A service opening in the left wall of an acid wet bench leads to the robot's aisle. Design the seat behind it for a removable hatch. We need 12 a year.

The opening is 210 wide and 515 high, in a 10 mm polypropylene wall. From its middle, upright partitions stand 125 to each side behind the wall, and the aisle's floor lies 277.5 below. These are of polypropylene too.

The hatch is 206 x 511 x 8 and ends flush with the wall's outer face, on a soft gasket squeezed to 2 mm at about 2 kPa. Its four M5 screws sit at ±91 across and ±243.5 up. They go into bought heat-set inserts, 10 long for 6.4 mm holes, whose 10 mm heads stand 2 proud.

A servo motor of 83 x 60 in section must come out through the seat, with a hand beside it. The aisle is dry, but traces of acid fumes may reach it.

The hatch needs a ledge that leaves the way clear for the motor. I rout a ring from 10 mm PP plate, the wall's own material, so it can be hot-gas welded in place. Only its top edge leaves room for a seam to the wall's inner face; at the sides and the foot the seams run in the corners behind the ring, to the partitions and the floor.

- Outside it is 249 x 554. That laps the wall by 19.5 all round and leaves 0.5 free at each side and at the floor, which the weld bridges. A lap of 20 would fill the whole 250 between the partitions, and one that stands slightly inward would keep the ring out.
- The window is 160 x 465. The 83 mm motor passes with 77 to spare for a hand.
- This leaves a seat 25 wide inside the opening. Beside the 10 mm insert heads, the seat keeps 9 mm on the outer side and 6 on the inner.
- The 10 mm thickness takes the inserts' full length. Its place behind the wall puts the hatch flush: 2 of gasket and 8 of hatch fill the wall's 10.

The load is small: 2 kPa on 0.033 m² is 66 N, or 17 N a screw. The four 6.4 mm holes are routed along with the window.

The model, in FreeCAD:

```python
"""Narrow hatch frame. The origin is the opening's middle on the wall's outer face; x runs across, y up and z outward."""

import FreeCAD as App
import Part
from FreeCAD import Vector

WALL = 10
NARROW_HATCH = (210, 515)
HATCH_EDGE = 14
FRAME_LAP, FRAME_SEAT = 19.5, 25  # the lap leaves 0.5 free to each partition and to the floor
INSERT_D = 6.4


def window(size, r=0, grow=0):
    """A rectangular block about the middle, grown all round, one wall thick."""
    x, y = size[0] + 2 * grow, size[1] + 2 * grow
    block = Part.makeBox(x, y, WALL, Vector(-x / 2, -y / 2, -2 * WALL))
    if r:
        corners = [e for e in block.Edges if e.BoundBox.ZLength > WALL / 2]
        block = block.makeFillet(r, corners)
    return block


def hatch_holes(size):
    u, v = size[0] / 2 - HATCH_EDGE, size[1] / 2 - HATCH_EDGE
    return [(a, b) for a in (-u, u) for b in (-v, v)]


size = NARROW_HATCH
holes = hatch_holes(size)
d = INSERT_D

frame = window(size, 0, FRAME_LAP)
frame = frame.cut(window(size, 5, -FRAME_SEAT))
for x, y in holes:
    frame = frame.cut(Part.makeCylinder(d / 2, WALL, Vector(x, y, -2 * WALL)))

result = frame
Part.show(result)
```
